- Takes the electric field off the brazed joint between cap and ceramic tube in a vacuum interrupter. One is needed at each end: 40,000 a year.
- Datum: the cap's inside floor, z = 0, positive into the tube.
- Cap: the floor is flat out to Ø72.7, then curves up with a 2.4 mm radius. The part is brazed to this floor and centred by it. At the moving contact's end the floor is flat only from Ø69.5 outward; its middle is dished 3 mm into the tube.
- Joint: the ceramic, Ø74 inside, begins about 6 mm from the floor. A copper ring with a Ø71 hole lies about 8 mm from it; the part passes through.
- Inside: at one end a Ø60 copper plug reaches z = 20.8 and mustn't be touched.
- A floating shield begins at z = 45; keep 20 mm from it at 85 kV.
- At the other end the wall also carries a spot-welded getter strip, 25 × 6 × 0.3 mm.
- High vacuum, brazing near 780 °C.

The joint needs a smooth live surface in front of it, so the part is a short sleeve that starts at the cap and reaches past the ceramic's end. At 20 mm it covers about 14 mm of ceramic and leaves 25 mm to the floating shield.

It carries no load, so 0.61 mm sheet is enough. 304L stands the furnace and takes spot welds. Only the brim is nickel-plated, which leaves the wall bare for the getter.

The sleeve is Ø67.5, 1.75 mm clear of the ring's hole. Its brim is Ø72.6 and fits just inside the cap's corner radius, which centres it without a jig.

The free edge is rolled inward through 250°, so its cut edge faces away from the field. The roll has an outer radius of 1.6 mm; that brings it to Ø61.1 inside, 0.5 mm clear of the plug. The sleeve is drawn with its brim and pierced before rolling.

CAD program (FreeCAD, mm):

```python
"""End shield, drawn curl down: the brim's face, at z = 20 here, lies on the cap's floor, which is the brief's z = 0."""

import math

import FreeCAD as App
import Part
from FreeCAD import Vector

DRAW_RADIUS = 2.5
END_SHIELD_D, END_SHIELD_H, END_SHIELD_T, BRIM_D = 67.5, 20, 0.61, 72.6
END_CURL_R = 1.6
CURL_ANGLE = 250


def round_sheet(middle, t):
    """A round shell of sheet, from its middle line."""
    outer, inner = middle(t / 2), middle(-t / 2)
    curl_end = Part.makeLine(inner[0].Vertexes[0].Point, outer[0].Vertexes[0].Point)
    brim_end = Part.makeLine(outer[-1].Vertexes[-1].Point, inner[-1].Vertexes[-1].Point)
    profile = Part.Wire(outer + [brim_end] + inner[::-1] + [curl_end])
    return Part.Face(profile).revolve(Vector(0, 0, 0), Vector(0, 0, 1), 360)


def end_shield_wall():
    """The corners of an end shield's middle line, from its curl to its brim."""
    r, brim = (END_SHIELD_D - END_SHIELD_T) / 2, END_SHIELD_H - END_SHIELD_T / 2
    return [Vector(r, 0, END_CURL_R), Vector(r, 0, brim), Vector(BRIM_D / 2, 0, brim)]


def arc(center, radius, start, end):
    """An arc in the XZ plane, between two angles in degrees."""
    points = []
    for angle in (start, (start + end) / 2, end):
        a = math.radians(angle)
        points.append(center + Vector(math.cos(a), 0, math.sin(a)) * radius)
    return Part.Arc(*points).toShape()


def middle(offset):
    """The edges of the middle line, from curl to brim, moved sideways by offset."""
    foot, corner, rim = end_shield_wall()
    curl = END_CURL_R - END_SHIELD_T / 2
    draw = DRAW_RADIUS * END_SHIELD_T
    out, down = Vector(offset, 0, 0), Vector(0, 0, -offset)
    return [
        arc(foot - Vector(curl, 0, 0), curl + offset, 360 - CURL_ANGLE, 360),
        Part.makeLine(foot + out, corner - Vector(0, 0, draw) + out),
        arc(corner + Vector(draw, 0, -draw), draw - offset, 180, 90),
        Part.makeLine(corner + Vector(draw, 0, 0) + down, rim + down),
    ]


result = round_sheet(middle, END_SHIELD_T)
Part.show(result)
```
